- Elbow of a welding robot: joins axis A3 (crosswise) to the forearm's axis A4. Datum: A3 in the arm's middle plane; x forward, y left, z up.
- A3 reducer, from the right: flange 159 mm seated at y = −61, spigot 133 mm, sixteen M6 on 147 mm. It runs in oil.
- A3 motor, from the left: face at y = 68, pilot 110 mm, four M8 on 145 mm, shaft seal 40 × 55 × 8.
- A4 gearbox: axis at z = 150, face at x = 175, pilot 140 mm, twelve M5 on 160 mm.
- Rear plate, 122 × 168 mm, at x = −96, from z = 37 to 205: M5 at y = ±41, z = 184 and at y = ±47, z = 94; 5 mm dowels at y = ±51, z = 136. Just inside it a belt runs between A4 and a motor 68.5 mm below; its tension is checked in place.
- Wire feeder tray on top at z = 226: M8 at x = −50 and 45, y = ±26.
- Stop buffer: 64 mm, M12 screw, 128 mm from A3, 18.5° above x, seated at y = −79.
- Mastering gauges: for A3 an M8 cartridge 128 mm straight below A3, put in from the left and seated at y = −56; for A4 a bar that holds another, on a pad at x = 159, y = 95, with two M6 at z = 139 and 161.
- A3 peak torque: 1,000 Nm. 1,200 a year.

Two rooms cross here: an oil-tight barrel along A3, and a dry tunnel along A4 for shaft and belt. One sand casting in A356 holds both, with a core for each. The tunnel's core rests in prints at both ends, and the metal between the cores keeps the oil out of the belt.

The tunnel has 8 mm walls and flows from 122 mm wide at the rear to the round gearbox face. The barrel is up to 184 mm across, which leaves 5 to 9 mm of wall round the reducer's flange. Sixteen M6 at some 13 kN each hold 16 × 13,000 × 0.15 × 0.0735 = 2,300 Nm by friction, against 1,000 Nm.

Reducer seat, motor pilot and seal bore lie on one axis and are milled, as are the front, the rear and two feeder pads. A cast lug carries the buffer. Two M18 × 1.5 ports serve the oil. An M26 port in the left side, level with the belt, lets a fitter pluck it and hear its tension.

The model, in CadQuery:

```python
"""Elbow housing."""

import math
import cadquery as cq


class Holes:
    """Like holes in one face, whose z points out of the metal."""

    def __init__(self, face, at, d, depth, kind="through", seat=()):
        self.face = face
        self.at = at
        self.d = d
        self.depth = depth
        self.kind = kind  # through, tap, tap through, ream
        self.seat = seat  # spot face or counterbore that ends on the face: diameter, height


class Bore:
    """A flat-bottomed round recess under a face, with its lead-in chamfer."""

    def __init__(self, face, d, depth, lead=0):
        self.face = face
        self.d = d
        self.depth = depth
        self.lead = lead


class Reducer:
    """A cycloidal reducer. z runs from its output face toward the motor; bolt rings are circle, count, thread."""

    def __init__(self, flange_d, spigot_d, length, flange_z, case_bolts, motor_z):
        self.flange_d = flange_d
        self.spigot_d = spigot_d
        self.length = length
        self.flange_z = flange_z
        self.case_bolts = case_bolts
        self.motor_z = motor_z


class Motor:
    """A servo motor. z runs from its flange face toward its resolver."""

    def __init__(self, pilot, circle, screw):
        self.pilot = pilot
        self.circle = circle
        self.screw = screw


def polar(r, angle):
    return r * math.cos(math.radians(angle)), r * math.sin(math.radians(angle))


def ring(circle, count):
    """Points on a bolt circle; they straddle the x axis."""
    return [polar(circle / 2, 180 / count + k * 360 / count) for k in range(count)]


def offset(plane, z):
    """The plane at z along another."""
    return cq.Plane(plane.origin + plane.zDir * z, plane.xDir, plane.zDir)


def back(plane, z):
    """The plane at z along another, looking the other way."""
    return cq.Plane(plane.origin + plane.zDir * z, plane.xDir, plane.zDir * -1)


def facing(origin, normal, x_dir=None):
    return cq.Plane(origin, x_dir or ((0, 1, 0) if abs(normal[0]) > 0.9 else (1, 0, 0)), normal)


FRONT = (1, 0, 0)
REAR = (-1, 0, 0)
LEFT = (0, 1, 0)
RIGHT = (0, -1, 0)
UP = (0, 0, 1)
MIDDLE = [(0, 0)]
PITCH = {3: 0.5, 4: 0.7, 5: 0.8, 6: 1, 8: 1.25, 10: 1.5, 12: 1.75, 16: 2}
DRAFT = 1.5
SLOPE = math.tan(math.radians(DRAFT))
STOCK = 3  # on cast faces that are machined
FEELER_L, FEELER_GAP = 26, 1  # a gauge cartridge's sprung pin rests clear of the other link; the gauge pushes it into the notch
ELBOW_OFFSET = 150
MASTERING = {"A1": 90, "A2": -75, "A3": 90, "A4": 0, "A5": 0, "A6": 0}  # where each pin or mark meets its notch
SMALL = Reducer(159, 133, 66, (24, 44), (147, 16, 6), 173)
SHOULDER_MOTOR = Motor(110, 145, 8)
SHAFT_SEAL = (40, 55, 8)  # DIN 3760
PILOT_DEPTH = 4
A3_Y = -105
A3_AXIS = facing((0, A3_Y, 0), LEFT)


def case_seat(axis, g):
    """Flange face, spigot bore and bolt ring for a reducer's case."""
    face = back(axis, g.flange_z[1])
    circle, count, m = g.case_bolts
    return [
        Bore(offset(face, 6), g.flange_d + 3, 6),
        Bore(face, g.spigot_d, g.length + 2 - g.flange_z[1], 1),
        Holes(face, ring(circle, count), m, 17, "tap"),
    ]


def motor_seat(axis, g):
    """Flange face, pilot, seal bore, shaft hole and threads for a servo motor with a flange 130 square."""
    face, m = offset(axis, g.motor_z), SHOULDER_MOTOR
    return [
        Bore(offset(face, STOCK + 1), 186, STOCK + 1),
        Bore(face, m.pilot, PILOT_DEPTH, 0.5),
        Bore(offset(face, -PILOT_DEPTH), SHAFT_SEAL[1], SHAFT_SEAL[2] + 2, 1),
        Bore(face, SHAFT_SEAL[0] + 4, 23),
        Holes(face, ring(m.circle, 4), m.screw, 19, "tap"),
    ]


A3_HORN_R, A3_HORN_Y = 128, -83
ELBOW_REAR, ELBOW_FRONT = -96, 175
ELBOW_ROWS = [(ELBOW_REAR - STOCK, 37, 205, 61, 3.4), (-50, 32, 206, 61, 3.3), (0, 24, 207, 62, 3.1), (60, 32, 210, 64, 2.8), (115, 58, 220, 71, 2.4), (160, 68, 232, 82, 2.05)]
ELBOW_WALL = 8
BARREL_R, COLLAR_R, COLLAR_L = 92, 88, 30
BARREL_RIB_ANGLE, BARREL_RIB_H, BARREL_RIB_Y = 246, 12, (-58, 66)
FLANK_RIB, FLANK_RIB_Y = (-84, 140, 160, 178, 8), 69  # along each side, into the collar
FEEDER_PAD_Z, FEEDER_PAD_ROOT, FEEDER_PADS = 226, 192, (-50, 45)
FEEDER_PAD = facing((0, 0, FEEDER_PAD_Z), UP)
FEEDER_PAD_SCREWS = [(x, y) for x in FEEDER_PADS for y in (-26, 26)]
A3_BUFFER_AT = polar(A3_HORN_R, 18.5)
A3_GAUGE_AT = polar(A3_HORN_R, 180 + MASTERING["A3"])
A3_BUFFER = facing((A3_BUFFER_AT[0], -79, A3_BUFFER_AT[1]), RIGHT)
A3_GAUGE = facing((A3_GAUGE_AT[0], A3_HORN_Y + FEELER_GAP + FEELER_L, A3_GAUGE_AT[1]), LEFT)
GAUGE_PAD = facing((ELBOW_FRONT - 16, 95, ELBOW_OFFSET), LEFT)  # a bar on it holds the A4 cartridge over the forearm's flange
GAUGE_BAR_SCREWS = ring(22, 2)
A4_AXIS = facing((ELBOW_FRONT, 0, ELBOW_OFFSET), FRONT)
A4_CASE_BOLTS = ring(160, 12)
A4_PILOT = 140
A4_CENTRES = 68.5
TAIL = facing((ELBOW_REAR, 0, ELBOW_OFFSET), REAR, RIGHT)
TAIL_SCREWS, TAIL_PINS = [(41, 34), (-41, 34), (47, -56), (-47, -56)], [(51, -14), (-51, -14)]
BARREL_PORTS = [cq.Plane((polar(BARREL_R - 0.5, a)[0], 38, polar(BARREL_R - 0.5, a)[1]), LEFT, (polar(1, a)[0], 0, polar(1, a)[1])) for a in (195, 290)]
BELT_PORT, BELT_PLUG = facing((ELBOW_REAR + 17, 60, ELBOW_OFFSET - 36), LEFT), 26  # the A4 belt is seen and its tension measured through it
ELBOW_CUTS = [
    *case_seat(A3_AXIS, SMALL),
    *motor_seat(A3_AXIS, SMALL),
    # buffer
    Holes(A3_BUFFER, MIDDLE, 12, 21, "tap", (50, 4)),
    # front
    Bore(offset(A4_AXIS, 4), 184, 4),
    Bore(A4_AXIS, A4_PILOT, 16, 1),
    Holes(A4_AXIS, A4_CASE_BOLTS, 5, 14, "tap"),
    # rear
    Holes(TAIL, TAIL_SCREWS, 5, 19, "tap through"),
    Holes(TAIL, TAIL_PINS, 5, 8, "ream"),
    # feeder
    Holes(FEEDER_PAD, FEEDER_PAD_SCREWS, 8, 19, "tap"),
    # ports
    *[Holes(face, MIDDLE, 18, 33, "tap through") for face in BARREL_PORTS],
    Holes(BELT_PORT, MIDDLE, BELT_PLUG, 26, "tap through", (BELT_PLUG + 2, 3)),
    # A3 gauge
    Holes(A3_GAUGE, MIDDLE, 8, 23, "tap through", (28, 66)),
    # A4 gauge
    Bore(offset(GAUGE_PAD, STOCK + 1), 64, STOCK + 1),
    Holes(GAUGE_PAD, GAUGE_BAR_SCREWS, 6, 14, "tap"),
]


def outline(corners):
    """A sketch inside corners (x, y) or (x, y, radius)."""
    shape = cq.Sketch().polygon([c[:2] for c in [*corners, corners[0]]])
    for x, y, radius in (c for c in corners if len(c) > 2):
        shape = shape.vertices(cq.selectors.NearestToPointSelector((x, y, 0))).fillet(radius).reset()
    return shape


def oblong(x0, x1, y0, y1, radius=0):
    return outline([(x, y, radius) if radius else (x, y) for x, y in ((x0, y0), (x1, y0), (x1, y1), (x0, y1))])


def panel(width, height, radius=0, x=0, y=0):
    return oblong(x - width / 2, x + width / 2, y - height / 2, y + height / 2, radius)


def lever(r0, r1, at, centre=(0, 0)):
    """The outline round two circles, the first at the centre, the second at a distance (x, y) from it."""
    way = math.degrees(math.atan2(at[1], at[0]))
    side = math.degrees(math.acos((r0 - r1) / math.hypot(*at)))
    x, y = centre
    near = [(x + u, y + v) for u, v in (polar(r0, way + a) for a in (side, 180, -side))]
    far = [(x + at[0] + u, y + at[1] + v) for u, v in (polar(r1, way + a) for a in (-side, 0, side))]
    return cq.Sketch().arc(*near).segment(near[2], far[0]).arc(*far).segment(far[2], near[0]).assemble()


def prism(shape, z0, z1, plane=cq.Plane.named("XY")):
    return cq.Workplane(offset(plane, z0)).placeSketch(shape).extrude(z1 - z0)


def sideways(shape, y0, y1, edge=0):
    """An outline in x and z, drawn from y0 to y1 with draft; the far edge is rounded."""
    body = cq.Workplane("XZ").placeSketch(shape).extrude(abs(y1 - y0), taper=DRAFT)
    if edge:
        body = body.faces("<Y").edges().fillet(edge)
    if y1 > y0:
        body = body.mirror("XZ")
    return body.translate((0, y0, 0))


def turned(profile, plane=cq.Plane.named("XY")):
    """A profile of (radius, z) or (radius, z, fillet), revolved about the plane's z."""
    section = cq.Plane(plane.origin, plane.xDir, plane.yDir * -1)
    return cq.Workplane(section).placeSketch(outline(profile)).revolve(360, (0, 0, 0), (0, 1, 0))


def stepped(z, *steps, plane):
    """A round body from z through steps of (diameter, up to z)."""
    profile = [(0, z)]
    for d, top in steps:
        profile += [(d / 2, profile[-1][1]), (d / 2, top)]
    return turned([*profile, (0, steps[-1][1])], plane)


def cutter(c):
    """The room that a bore or a set of holes takes out of the part."""
    r = c.d / 2
    if isinstance(c, Bore):
        mouth = [(r, -c.lead), (r + c.lead + 0.05, 0.05), (0, 0.05)] if c.lead else [(r, 0), (0, 0)]
        return turned([(0, -c.depth), (r, -c.depth), *mouth], c.face)
    bottom = [(0, -c.depth - 0.1), (r, -c.depth - 0.1)]
    if c.kind in ("tap", "ream"):
        # the drill's full diameter goes deeper than the thread or the reamed hole
        if c.kind == "tap":
            core, deep = round(c.d - PITCH[c.d] + 0.01, 1) / 2, c.depth + 3 * PITCH[c.d]
        else:
            core, deep = r - 0.04, c.depth + 1.5
        bottom = [(0, -deep - 0.6 * core), (core, -deep), (core, -c.depth), (r, -c.depth)]
    mouth = [(r, 0.5), (0, 0.5)]
    if c.seat:
        mouth = [(r, 0), (c.seat[0] / 2, 0), (c.seat[0] / 2, c.seat[1]), (0, c.seat[1])]
    hole = turned(bottom + mouth).val()
    return cq.Workplane(c.face).pushPoints(c.at).eachpoint(lambda loc: hole.moved(loc), True)


def flowing_section(x, z0, z1, half, fullness):
    """A section across x: 2 is an ellipse, 3 full. Both sides lean in from the parting at y = 0."""
    z, tall, edges = (z0 + z1) / 2, (z1 - z0) / 2, []
    lean = SLOPE * half
    turns = [k * math.pi / 400 for k in range(401)]
    rise = [abs(math.sin(t)) ** (2 / fullness) if 0 < k < 400 else 0 for k, t in enumerate(turns)]
    for wide in (half, -half):
        fine = [cq.Vector(x, wide * r, z + (tall - lean * r) * math.copysign(abs(math.cos(t)) ** (2 / fullness), math.cos(t))) for t, r in zip(turns, rise)]
        run = [0]
        for a, b in zip(fine, fine[1:]):
            run.append(run[-1] + (b - a).Length)
        points = [fine[0]]
        for k in range(1, 12):
            s = run[-1] * k / 12
            i = sum(length <= s for length in run) - 1
            points.append(fine[i] + (fine[i + 1] - fine[i]) * ((s - run[i]) / (run[i + 1] - run[i])))
        points.append(fine[-1])
        ways = [cq.Vector(0, way * wide, -lean).normalized() * (run[-1] / 12) for way in (1, -1)]
        edges.append(cq.Edge.makeSpline(points, tangents=ways, parameters=[float(k) for k in range(13)], scale=False))
    return cq.Wire.assembleEdges(edges)


def flowing(rows, wall=0, count=16):
    """A smooth body along x through rows; with a wall, the room inside it."""
    steps = [b[0] - a[0] for a, b in zip(rows, rows[1:])]
    rates = [[(v - u) / h for u, v in zip(a, b)] for a, b, h in zip(rows, rows[1:], steps)]
    slopes = [rates[0], *([2 * p * q / (p + q) if p * q > 0 else 0 for p, q in zip(a, b)] for a, b in zip(rates, rates[1:])), rates[-1]]
    sections = []
    for i in range(count):
        s, k = i * sum(steps) / (count - 1), 0
        while k < len(steps) - 1 and s > steps[k]:
            s, k = s - steps[k], k + 1
        t, h = s / steps[k], steps[k]
        x, z0, z1, half, fullness = [(1 + 2 * t) * (1 - t) ** 2 * a + t * (1 - t) ** 2 * h * p + t * t * (3 - 2 * t) * b + t * t * (t - 1) * h * q
                                     for a, b, p, q in zip(rows[k], rows[k + 1], slopes[k], slopes[k + 1])]
        steep = math.hypot(1, (1 - t) * slopes[k][1] + t * slopes[k + 1][1])
        sections.append(flowing_section(x, z0 + wall * steep, z1 - wall, half - wall, fullness))
    return cq.Workplane(obj=cq.Solid.makeLoft(sections))


def case_pocket(axis, g, floor):
    """The cast room for a reducer's case."""
    seat = g.flange_z[1] - STOCK
    return turned([(0, 0), (g.flange_d / 2 + 5, 0), (g.flange_d / 2 + 3.5, seat), (g.spigot_d / 2 - 2.5, seat), (g.spigot_d / 2 - 2.5 - (floor - seat) * SLOPE, floor, 3), (0, floor)], axis)


def elbow_skin():
    top, middle = SMALL.motor_z + STOCK, -A3_Y
    buffer, gauge = A3_BUFFER_AT, lever(11, 11, polar(42, MASTERING["A3"]), A3_GAUGE_AT)
    lug = outline([(70, buffer[1] - 34), (buffer[0] + 20, buffer[1] - 10, 14), (buffer[0] + 10, buffer[1] + 21, 14), (60, buffer[1] + 4)])
    rib = lever(8, 14, polar(-14, BARREL_RIB_ANGLE), polar(BARREL_R + BARREL_RIB_H - 8, BARREL_RIB_ANGLE))
    skin = (
        flowing(ELBOW_ROWS)
        .union(turned([(0, 8), (BARREL_R - 2.5, 8, 2), (BARREL_R, middle), (BARREL_R - 1.8, top), (0, top)], A3_AXIS))
        .union(turned([(0, -COLLAR_L - 30), (COLLAR_R - 20, -COLLAR_L - 30), (COLLAR_R, -COLLAR_L, 12), (COLLAR_R, STOCK), (0, STOCK)], A4_AXIS))
    )
    for x in FEEDER_PADS:
        for y in (40, -40):
            skin = skin.union(sideways(oblong(x - 15, x + 15, FEEDER_PAD_ROOT - 8, FEEDER_PAD_Z + STOCK + 1), 0, y))
    skin = (
        skin.union(sideways(lug, 0, A3_BUFFER.origin.y))
        .union(sideways(lug, 0, 16, 5))
        .union(sideways(gauge, 0, A3_BUFFER.origin.y))
        .union(sideways(gauge, 0, 6))
    )
    for y in BARREL_RIB_Y:
        skin = skin.union(sideways(rib, 0, y, 4))
    for y in (FLANK_RIB_Y, -FLANK_RIB_Y):
        skin = skin.union(sideways(oblong(*FLANK_RIB), 0, y, 5))
    return (
        skin.union(sideways(panel(32, 46, 5, GAUGE_PAD.origin.x, ELBOW_OFFSET), COLLAR_R - 14, GAUGE_PAD.origin.y + STOCK))
        .cut(case_pocket(A3_AXIS, SMALL, SMALL.motor_z - 19))
    )


def elbow_room():
    room = (
        flowing(ELBOW_ROWS, ELBOW_WALL)
        .intersect(prism(oblong(ELBOW_REAR + 18, ELBOW_FRONT - 26, -100, 100), -60, 320))
        .cut(stepped(0, (2 * BARREL_R - 8, 72), (2 * BARREL_R - 36, 138), (2 * BARREL_R - 16, 200), plane=A3_AXIS))
    )
    for x in FEEDER_PADS:
        room = room.cut(prism(oblong(x - 13, x + 13, FEEDER_PAD_ROOT, FEEDER_PAD_Z + 15, 5), -50, 50, cq.Plane.named("XZ")))
    return (
        room.union(stepped(-34, (A4_PILOT - 2 * STOCK, 10), plane=A4_AXIS))
        .union(prism(lever(45, 32, (0, -A4_CENTRES)), -26, 10, TAIL))
    )


housing = elbow_skin().cut(elbow_room()).cut(prism(panel(300, 300), 0, 10, TAIL))
for x in FEEDER_PADS:
    housing = housing.cut(prism(panel(50, 120, x=x), 0, 10, FEEDER_PAD))
for c in ELBOW_CUTS:
    housing = housing.cut(cutter(c))

result = housing
```
